Two upright plates of a frame rack are joined at the top; near the base they need a tie, so that they cannot spread or close.

- The plates' inner faces are 198 mm apart. That distance is set at the top, and the tie must not disturb it.
- Each plate has a pocket with rounded ends, 21 mm wide, 4.2 mm high and 9 mm deep.
- An M3 screw comes up through a 3.4 mm hole in each pocket's floor, 4.5 mm beyond the inner face, and ends 3.7 mm above the floor.
- The lowest frame slides 7 mm above the pocket floors.
- When the rack is held with its opening down, the frames push the plates apart; about 25 N of that reaches the tie.

It is rinsed with deionised water and wiped with isopropanol. Quantity: 1,000 a year.

With 25 N to carry, stiffness and stress decide nothing; fit does. A flat bar of 6063-T6, 20 × 4 mm with fully rounded edges, drops into the pockets with 1 mm of play in width and 0.2 mm in height. It leaves 3 mm below the lowest frame.

It is sawn to 214 mm, while the pocket ends are 216 mm apart. The 1 mm left at each end means that the bar never touches bottom and cannot force the plates apart.

Each end has one M3 thread right through, 207 mm apart, which uses the screw's full 3.7 mm. That spacing is held to ±0.1 mm: the screws have 0.2 mm of play all round in the plates' holes, so they do not force the plates either. Once tightened, to 0.6 N m, each clamps the bar to its pocket floor with about 1,000 N; even at a friction of 0.1 that holds 100 N, so the 25 N cannot shift the plates within that play. At a hole, some 64 mm² of metal is left, so the pull causes about 0.4 MPa. The bar is anodised after tapping.

CAD program (build123d, mm):

```python
"""Crossbar."""

from collections import namedtuple
from build123d import *

Screw = namedtuple("Screw", "d pitch head head_h socket clear bore")
M3 = Screw(3, 0.5, 5.5, 3, 2.5, 3.4, 6)
WIDTH = 222
PLATE = 12
SPAN = WIDTH - 2 * PLATE
BAR_W = 20
BAR_T = 4
MORTISE_DEPTH = 9
BAR_END_PLAY = 1  # the span is set only where the plates are joined at the top
BAR_L = SPAN + 2 * (MORTISE_DEPTH - BAR_END_PLAY)
BAR_SCREW = M3
BAR_SCREW_X = 4.5

with BuildPart() as bar:
    with BuildSketch(Plane.YZ):
        SlotOverall(BAR_W, BAR_T)
    extrude(amount=BAR_L / 2, both=True)
    with GridLocations(SPAN + 2 * BAR_SCREW_X, 0, 2, 1):
        Hole(BAR_SCREW.d / 2)

result = bar.part
```
